Design the shade of a small reading lamp that tilts between two arms. It holds four LEDs and screens them from the eyes.

Coordinates in mm from the tilt axis: x along it, z along the beam. The shade bears on a plate at z = 3.3, a hexagon 38.5 across flats with corners on the x axis. Two M3 x 16 screws at x = ±15.3, driven from the beam side, clamp the shade and the plate to a cap; the cap's thread starts at z = -2.7 and needs 6 of grip. The LEDs stand at x, y = ±6.7, with bodies 4.85 in diameter and 4.5 high on flanges that sit in the plate. Each gives off 0.09 W.

The arms' inner faces are at x = ±23, and their rings reach 7.2 from the axis. The lamp must tilt until its beam is 55° from the forearms. Nothing may reach more than 51 from the tilt axis, measured square to it, or it hits a screw head. Twenty a year for bedrooms.

The screw length sets the floor. With 16 mm of screw, 6 mm of plate and 6 mm of grip, at most 4 mm is left; the floor is 3.8 mm. It also gives the LEDs a long hold in drilled 4.8 mm holes, with their domes just proud of it.

The throat keeps the plate's 38.5 mm hexagon up to about z = 7.8, just past the arms' rings. From there the shade flares to 56.5 mm across flats and ends in a straight lip at z = 39.1. The mouth's edge is then √(39.1² + 28.25²) = 48 mm from the tilt axis, inside the 51 mm limit. The mouth is wider than the space between the arms, so shade and arms form the tilt stop, at about 41° from the forearms when the lamp tilts down.

Red PLA is printed floor down. The flare leans 22° from upright and needs no support. Walls are 1.2 mm, thinning to 1 mm at the lip. The open mouth lets heat out.

CAD program (CadQuery, mm):

```python
"""Shade."""

import math

import cadquery as cq

M3_CLEAR = 3.4
PLATE_T = 6  # the plate on which the shade bears
HEX_AF, HEX_R, SHELL, MOUTH_EDGE = 38.5, 2, 1.2, 1
PLATE_Z = -2.7  # the plate's back, against the cap
SHADE_FLOOR, MOUTH_AF, SHADE_CORNER_R = 3.8, 56.5, 2.5
FLARE_Z, FLARE_R, LIP_Z, MOUTH_Z = 10.5, 14, 33, 39.1  # the shade: throat, flare and straight lip
SHADE_SCREWS = [(-15.3, 0), (15.3, 0)]
LED_PITCH = 13.4
LED_HOLE = 4.8
PLATE_TOP = PLATE_Z + PLATE_T
SHADE_SEAT = PLATE_TOP + SHADE_FLOOR
LEDS = [(x * LED_PITCH / 2, y * LED_PITCH / 2) for x in (-1, 1) for y in (-1, 1)]


def hexagon(across_flats, z, inset, corner):
    """A section of the lamp head, with its corners on the tilt axis."""
    radius = (across_flats / 2 - inset) / math.cos(math.pi / 6)
    section = cq.Sketch().regularPolygon(radius, 6, angle=30).vertices().fillet(corner)
    return section.moved(cq.Location(cq.Vector(0, 0, z)))


def funnel(start, inset=0, edge=0, corner=HEX_R):
    """The shade's outside, or with an inset the room in it: throat, flare and lip."""
    rows = ((HEX_AF, start, inset), (HEX_AF, FLARE_Z, inset), (MOUTH_AF, LIP_Z, inset), (MOUTH_AF, MOUTH_Z, edge))
    return (
        cq.Workplane("XY")
        .placeSketch(*[hexagon(*row, corner) for row in rows])
        .loft(ruled=True)
        .edges()
        .filter(lambda e: abs(e.Center().z - FLARE_Z) < 0.01)
        .fillet(FLARE_R + inset)
    )


shade = (
    funnel(PLATE_TOP)
    .cut(funnel(SHADE_SEAT, SHELL, MOUTH_EDGE, SHADE_CORNER_R))
    .copyWorkplane(cq.Workplane("XY", origin=(0, 0, MOUTH_Z)))
    .pushPoints(LEDS)
    .hole(LED_HOLE)
    .pushPoints(SHADE_SCREWS)
    .hole(M3_CLEAR)
)

result = shade
```
